At every low corner of a driverless carrier a safety lidar hangs upside down, and it needs a support. The lidar is 112 mm across and weighs 1.4 kg. It has an M16 stem on its axis and two 5.9 mm pegs, 64 mm apart, that set its heading, which must hold within 0.2°. Its axis lies 88 mm outside the vehicle's 45° corner face. Behind that face there is a flat steel floor to fix to from below. A cross beam under the floor has its front face 165 mm behind the lidar's axis, measured along the vehicle. Expect spray and knocks; 160 a year.

The floor is flat and the lidar hangs parallel to it, so a flat tongue welded underneath is enough: S235, 8 mm thick, laser-cut.

It points out along the corner's diagonal. The outer end is a round of 62 mm radius about the lidar's axis, 6 mm larger than the lidar, so that an upright post or wall meets the plate first. From there it runs back 124 mm wide to 170 mm behind the axis. About 82 mm of that lies under the floor for the welds, and the inner corner stops 1 mm short of the cross beam.

The stem gets a 17.5 mm hole, which can't hold a heading. The two peg holes do that, so they are reamed to 6 mm: 0.1 mm of play over 64 mm lets the lidar turn by about 0.1°. They are plugged while the plate is coated, since 0.05 mm of paint on their walls would take up all that play.

CAD program (build123d, mm):

```python
"""Lidar plate."""

import math
from collections import defaultdict
from build123d import *

LIDAR_PLATE_T = 8
PEG_HOLE = 6
PEGS = [(-32, 0), (32, 0)]
CLEAR = {3: 3.4, 4: 4.5, 6: 6.6, 8: 9, 10: 11, 12: 13.5, 16: 17.5, 20: 22, 24: 26}  # clearance holes, ISO 273
EDGE_BREAK = 0.3  # every cut, sawn or machined edge is broken so by hand, before coating; it is drawn on the outline, but not at the holes


def closed(corners):
    """The face inside a ring of corners, each a point or the three points of an arc."""
    edges = []
    for this, following in zip(corners, corners[1:] + corners[:1]):
        if len(this) == 3:
            edges.append(Edge.make_three_point_arc(*this))
        if (following[0] - this[-1]).length > 1e-6:
            edges.append(Edge.make_line(this[-1], following[0]))
    face = Face(Wire(edges))
    return face if face.normal_at().Z > 0 else -face


def belt(circles):
    """The outline that runs anticlockwise round (x, y, radius); a negative radius is a hollow corner."""
    sides = []
    for (x0, y0, r0), (x1, y1, r1) in zip(circles, circles[1:] + circles[:1]):
        sides.append(math.atan2(y1 - y0, x1 - x0) - math.acos((r0 - r1) / math.hypot(x1 - x0, y1 - y0)))
    corners = []
    for k, (x, y, r) in enumerate(circles):
        turn = (sides[k] - sides[k - 1]) % math.tau - math.tau * (r < 0)
        corners.append([Vector(x + r * math.cos(a), y + r * math.sin(a)) for a in (sides[k - 1] + turn * f for f in ((0, 0.5, 1) if r else (0,)))])
    return closed(corners)


def deburred(blank, t, edge_break):
    """A plate of thickness t, with the cut edges of its outline and windows broken on both faces; with no break, the plate as cut."""
    if not edge_break:
        return blank
    with BuildPart() as plate:
        add(blank)
        normals = defaultdict(list)
        for face in plate.faces():
            for edge in face.edges():
                if not edge.is_closed and abs(edge.length - t) > 0.01:
                    normals[edge].append(face.normal_at(edge @ 0.5))
        chamfer([edge for edge, sides in normals.items() if abs(sides[0].dot(sides[-1])) < 0.5], edge_break)
    return plate.part


edge_break = EDGE_BREAK

with BuildPart() as plate:
    extrude(belt([(0, 0, 62), (-170, 62, 0), (-170, -62, 0)]), LIDAR_PLATE_T)
    Hole(CLEAR[16] / 2)
    with Locations(PEGS):
        Hole(PEG_HOLE / 2)

result = deburred(plate.part, LIDAR_PLATE_T, edge_break)
```
